- Job: the frame of a 1,085 mm slide module, carrying guides, screw supports and motor. 600 a year.
- Datum: x from the near end, y from the centre, z from the machine plate.
- Machine plate: M6 at y ±50, x 92.5 to 992.5 by 150; 6 mm pins at x 92.5 and 842.5, y 0.
- Two rails, 15 wide and 870 long: centres x 486, y ±38.5, underside z 11; M4 every 60 mm. They must be parallel within 0.02.
- Support soles at z 9.5: 70 wide at x 3 to 41; 40 wide at 873 to 934; two strips, y ±21 to ±35, at 925 to 969. All are dowelled and screwed from above.
- Motor, 60 square, axis z 36, x 981 to 1,051. Its bracket's 70 mm wide plate reaches down to z 6 from x 969.
- End plates: M4 at y ±62.5, z 7.5 and 45.5.
- Earth: a ring terminal under an M4 screw at x 1,075, y 35.5, z 11. The base is anodised, but this face and the near end plate's threads stay bare, because they carry the earth.
- Three switch brackets at z 11: two M3 each, 15 mm apart about x 23, 948 and 975, y 40.2. The first one's 2.8 mm lead runs along the floor at y 57; the other two leads pass through a clip on an M4 screw at x 1,004, y 52.
- Carriage flanks pass at y ±57.5, its wings above z 54.5. Width limit 150.
- Stops: 5.2 kN along x at z 54.

The section hardly changes over 1,085 mm, so an extruded 6063-T6 channel gives floor and walls in one piece, and milling is kept for the faces that need accuracy.

The walls are 9 mm thick with inner faces at y ±59, 1.5 mm clear of the carriage. They end at z 51, 3.5 mm below its wings. The mounting face is a 112 mm wide pad standing 2.5 mm proud, so only that strip has to be milled flat.

Each rail lies against a shoulder 2.5 mm high. Both shoulders are cut in one set-up, which holds them parallel within 0.02. The support seats are pockets at z 9.5, just under the z 10 floor, so the cutter cleans them up fully.

The motor would foul the floor, so a bay 98 mm long goes down to z 5. It is 70.2 mm wide and guides the bracket in with 0.1 mm a side. Its front corners have 8.5 mm reliefs, because a square bracket can't enter a milled radius.

The part in FreeCAD (millimetres):

```python
"""Base."""

import FreeCAD as App
import Part
from FreeCAD import Vector

STROKE = 700
OVERTRAVEL = 10
CARRIAGE_X = 836  # middle of the carriage at the motor end of its stroke
PITCH = {2: 0.4, 3: 0.5, 4: 0.7, 5: 0.8, 6: 1}
DOWEL_L = 12
PRESS_D = 3.98
PULL_DOWEL_DEPTH = 7
PULL_PRESS_D = 5.98
BASE_L = 1085
WIDTH = 136
WALL_Z, WALL_T, WALL_R = 51, 9, 2
SKIRT_Z, SKIRT_R = 2.5, 4
SOLE_W = 112  # mounting face
FLOOR_Z = 10
T_SLOT_Z, T_SLOT_MOUTH, T_SLOT_LIP, T_SLOT_W, T_SLOT_DEPTH = 33.1, 4.5, 1.5, 7.3, 4.5  # takes DIN 562 M4 square nuts
UPPER_GROOVE, LOWER_GROOVE, GROOVE_DEPTH, GROOVE_R = (21.7, 27), (10.2, 16.3), 2, 0.9
SEAT_Z, RIDGE_Y, RIDGE_Z = 11, 27, 13.5  # rail seats and their shoulders, cut in one set-up and parallel within 0.02
DUCT_Y, DUCT_Z, DUCT_D, DUCT_MOUTH = 57, 8.7, 3.4, 2.6  # a switch lead snaps into it
PAD_Z, PAD_R, PAD_W = 9.5, 4, 48  # housing seats
FIXING_ROWS, FIXING_PITCH, FIXING_COUNT = 100, 150, 7  # M6
LOCATING_D = 6  # H7 dowel holes through the floor, for the machine plate's pins, which stand up to 9 proud
DRAIN_D = 6  # in the floor of the motor bay
END_SCREW_Y, END_SCREW_Z, END_THREAD = 62.5, (7.5, 45.5), 11
RAIL_Y = 38.5
RAIL_W = 15
RAIL_PITCH = 60
RAIL_HOLES = 15
CARRIAGE_L = 144
DRIVE_L = 15
FOOT_SCREW_Y = 15.5
FOOT_DOWEL_Y = 9
FIXED_X = 895
FIXED_L = 24
FIXED_FOOT = (-22, 39)
FIXED_SCREWS = (-15, 32)
FIXED_SEAT = 18
COLLAR_L = 7
LOCKNUT_L = 12
FLOAT_X = 3
FLOAT_W = 70
FLOAT_FOOT = 12
FLOAT_SCREW_Y, FLOAT_DOWEL_Y = 15, 27
BUFFER_L = 25
SHAFT_L = 30
SHAFT_GAP = 3
BRACKET_W = 70
BRACKET_T = 12
CHEEK_T = 14
BRACKET_L = 56
BRACKET_SCREWS = (-50.5, -19)
BRACKET_DOWEL_X = -42.5
BAY_L, BAY_Z, BAY_PLAY = 98, 5, 0.1  # play a side: the bay guides the bracket in, and its dowels locate it
BAY_RELIEF, BAY_RELIEF_IN = 8.5, 2.5  # takes out the whole of each front corner's radius
SWITCH_W = 13.4
LIMIT_PAST, HOME_BEFORE_LIMIT = 1, 27
STAND_SLOTS = 15
STAND_SLOT_Y = 9.5
FLAG_Y = 43
FLAG_REACH, LONG_FLAG_REACH = 40, 66  # how far the carriage's two flags reach past its ends; the long one works the two switches at the motor end
P_CLIP_AT = (1004, 52)
EARTH_AT = (1075, 35.5)
SIDE_Y = WIDTH / 2
RAIL_X = CARRIAGE_X - STROKE / 2
NUT_BRACKET_X = CARRIAGE_X - CARRIAGE_L / 2
NEAR_STOP_X = NUT_BRACKET_X - STROKE - OVERTRAVEL - BUFFER_L
FLOAT_L = NEAR_STOP_X - FLOAT_X
LOCKNUT_X = FIXED_X + FIXED_SEAT + COLLAR_L
SCREW_END_X = LOCKNUT_X + LOCKNUT_L + 1 + DRIVE_L
MOTOR_X = SCREW_END_X + SHAFT_GAP + SHAFT_L
BAY_X, BAY_W = MOTOR_X - BRACKET_T - BAY_PLAY, BRACKET_W + 2 * BAY_PLAY
SWITCH_Y = FLAG_Y + SWITCH_W / 2
FAR_LIMIT_X = CARRIAGE_X + CARRIAGE_L / 2 + LONG_FLAG_REACH + LIMIT_PAST
SWITCH_X = (NUT_BRACKET_X - STROKE - FLAG_REACH - LIMIT_PAST, FAR_LIMIT_X - HOME_BEFORE_LIMIT, FAR_LIMIT_X)


def row(middle, pitch, count):
    return [middle + (i - (count - 1) / 2) * pitch for i in range(count)]


def both_sides(xs, y):
    return [(x, side * y) for side in (1, -1) for x in xs]


RAIL_SCREWS = both_sides(row(RAIL_X, RAIL_PITCH, RAIL_HOLES), RAIL_Y)
FIXINGS = both_sides(row(BASE_L / 2, FIXING_PITCH, FIXING_COUNT), FIXING_ROWS / 2)
LOCATING_HOLES, DRAIN = [(FIXINGS[0][0], 0), (FIXINGS[-2][0], 0)], [(FIXINGS[-1][0], 0)]
FIXED_FOOT_HOLES, FIXED_DOWELS = both_sides(FIXED_SCREWS, FOOT_SCREW_Y), both_sides([FIXED_L / 2], FOOT_DOWEL_Y)
FLOAT_FOOT_HOLES, FLOAT_DOWELS = (both_sides([FLOAT_L + FLOAT_FOOT / 2], y) for y in (FLOAT_SCREW_Y, FLOAT_DOWEL_Y))
HOUSING_SCREWS, HOUSING_DOWELS = ([(FIXED_X + x, y) for x, y in places] for places in (FIXED_FOOT_HOLES, FIXED_DOWELS))
FLOAT_SCREWS = [(FLOAT_X + x, y) for x, y in FLOAT_FOOT_HOLES]
CHEEK_HOLES, CHEEK_DOWELS = (both_sides(xs, (BRACKET_W - CHEEK_T) / 2) for xs in (BRACKET_SCREWS, [BRACKET_DOWEL_X]))
CHEEK_SCREWS = [(MOTOR_X + x, y) for x, y in CHEEK_HOLES]
PULL_DOWELS = [(FLOAT_X + x, y) for x, y in FLOAT_DOWELS] + [(MOTOR_X + x, y) for x, y in CHEEK_DOWELS]
BAY_CORNERS = both_sides([BAY_X + BAY_RELIEF_IN], BAY_W / 2 - BAY_RELIEF_IN)
STAND_SCREWS = [(x, SWITCH_Y - STAND_SLOT_Y) for middle in SWITCH_X for x in row(middle, STAND_SLOTS, 2)]
END_SCREWS = [(side * END_SCREW_Y, z) for z in END_SCREW_Z for side in (1, -1)]
BASE_THREADS = {3: STAND_SCREWS, 4: RAIL_SCREWS + HOUSING_SCREWS + [EARTH_AT, P_CLIP_AT], 5: FLOAT_SCREWS + CHEEK_SCREWS, 6: FIXINGS}
BASE_POCKETS = [
    (-PAD_R, NEAR_STOP_X + FLOAT_FOOT + PAD_R, FLOAT_W + 1, PAD_Z),
    (FIXED_X + FIXED_FOOT[0] - PAD_R, MOTOR_X - BRACKET_L + PAD_R, PAD_W, PAD_Z),
    (MOTOR_X - BRACKET_L - PAD_R, MOTOR_X + PAD_R, BRACKET_W + 1, PAD_Z),
    (BAY_X, BAY_X + BAY_L, BAY_W, BAY_Z),
]
ALONG_X = Vector(1, 0, 0)
AGAINST_X = Vector(-1, 0, 0)
UP = Vector(0, 0, 1)


def outline(corners):
    """A face through corners (y, z), or (y, z, radius) where they are rounded; rounded corners are square."""
    points = [Vector(0, corner[0], corner[1]) for corner in corners]
    bends = []
    for i, (_, _, *radius) in enumerate(corners):
        point = points[i]
        if radius:
            back = (points[i - 1] - point).normalize()
            ahead = (points[(i + 1) % len(points)] - point).normalize()
            inward = back + ahead
            middle = point + inward * radius[0] - inward.normalize() * radius[0]
            bends.append((point + back * radius[0], middle, point + ahead * radius[0]))
        else:
            bends.append((point,))
    edges = []
    for bend, following in zip(bends, bends[1:] + bends[:1]):
        if len(bend) == 3:
            edges.append(Part.Arc(*bend).toShape())
        edges.append(Part.LineSegment(bend[-1], following[0]).toShape())
    return Part.Face(Part.Wire(edges))


def mirrored(half):
    return [(-u, *rest) for u, *rest in reversed(half)]


def on_top(places, z, way=UP):
    """Points on a level face at the (x, y) places; way points out of the metal."""
    return [(Vector(x, y, z), way) for x, y in places]


def on_end(places, x, way=ALONG_X):
    """Points on an end face at the (y, z) places; way points out of the metal."""
    return [(Vector(x, y, z), way) for y, z in places]


def holes(shape, points, d, depth):
    return shape.cut([Part.makeCylinder(d / 2, depth, point, way * -1) for point, way in points])


def drilled_depth(size, thread):
    return thread + 3 * PITCH[size]


def tapped_holes(shape, points, size, thread):
    shape = holes(shape, points, size, thread)
    return holes(shape, points, size - PITCH[size], drilled_depth(size, thread))


def base_section():
    """The extruded channel, without its ducts."""
    groove_y, lip_y, back_y = SIDE_Y - GROOVE_DEPTH, SIDE_Y - T_SLOT_LIP, SIDE_Y - T_SLOT_DEPTH
    mouth, room = row(T_SLOT_Z, T_SLOT_MOUTH, 2), row(T_SLOT_Z, T_SLOT_W, 2)
    wall = [
        (SOLE_W / 2, 0), (SOLE_W / 2 + SKIRT_Z, SKIRT_Z), (SIDE_Y, SKIRT_Z, SKIRT_R),
        (SIDE_Y, LOWER_GROOVE[0], GROOVE_R), (groove_y, LOWER_GROOVE[0], GROOVE_R), (groove_y, LOWER_GROOVE[1]), (SIDE_Y, LOWER_GROOVE[1]),
        (SIDE_Y, UPPER_GROOVE[0], GROOVE_R), (groove_y, UPPER_GROOVE[0]), (groove_y, UPPER_GROOVE[1]), (SIDE_Y, UPPER_GROOVE[1]),
        (SIDE_Y, mouth[0]), (lip_y, mouth[0]), (lip_y, room[0]), (back_y, room[0]),
        (back_y, room[1]), (lip_y, room[1]), (lip_y, mouth[1]), (SIDE_Y, mouth[1]),
        (SIDE_Y, WALL_Z, WALL_R), (SIDE_Y - WALL_T, WALL_Z, 0.4), (SIDE_Y - WALL_T, SEAT_Z),
    ]
    shoulder_y = RAIL_Y - RAIL_W / 2
    half = wall + [(shoulder_y, SEAT_Z), (shoulder_y, RIDGE_Z), (RIDGE_Y, RIDGE_Z, 1), (RIDGE_Y, FLOOR_Z, 1)]
    return outline(half + mirrored(half))


base = base_section().extrude(ALONG_X * BASE_L)
for y in (DUCT_Y, -DUCT_Y):
    base = base.cut(Part.makeCylinder(DUCT_D / 2, BASE_L, Vector(0, y, DUCT_Z), ALONG_X))
    base = base.cut(Part.makeBox(BASE_L, DUCT_MOUTH, DUCT_D, Vector(0, y - DUCT_MOUTH / 2, DUCT_Z)))
for start, end, width, floor in BASE_POCKETS:
    pocket = Part.makeBox(end - start, width, RIDGE_Z, Vector(start, -width / 2, floor))
    pocket = pocket.makeFillet(PAD_R, [e for e in pocket.Edges if e.BoundBox.ZLength > RIDGE_Z / 2])
    base = base.cut(pocket).removeSplitter()
base = holes(base, on_top(BAY_CORNERS, RIDGE_Z), BAY_RELIEF, RIDGE_Z - BAY_Z).removeSplitter()
for size, places in BASE_THREADS.items():
    base = holes(base, on_top(places, SEAT_Z), size, SEAT_Z)
base = holes(base, on_top(LOCATING_HOLES, SEAT_Z), LOCATING_D, SEAT_Z)
base = holes(base, on_top(DRAIN, BAY_Z), DRAIN_D, BAY_Z)
base = holes(base, on_top(HOUSING_DOWELS, PAD_Z), PRESS_D, DOWEL_L / 2)
base = holes(base, on_top(PULL_DOWELS, PAD_Z), PULL_PRESS_D, PULL_DOWEL_DEPTH)
base = tapped_holes(base, on_end(END_SCREWS, 0, AGAINST_X) + on_end(END_SCREWS, BASE_L), 4, END_THREAD)

result = base.removeSplitter()
Part.show(result)
```
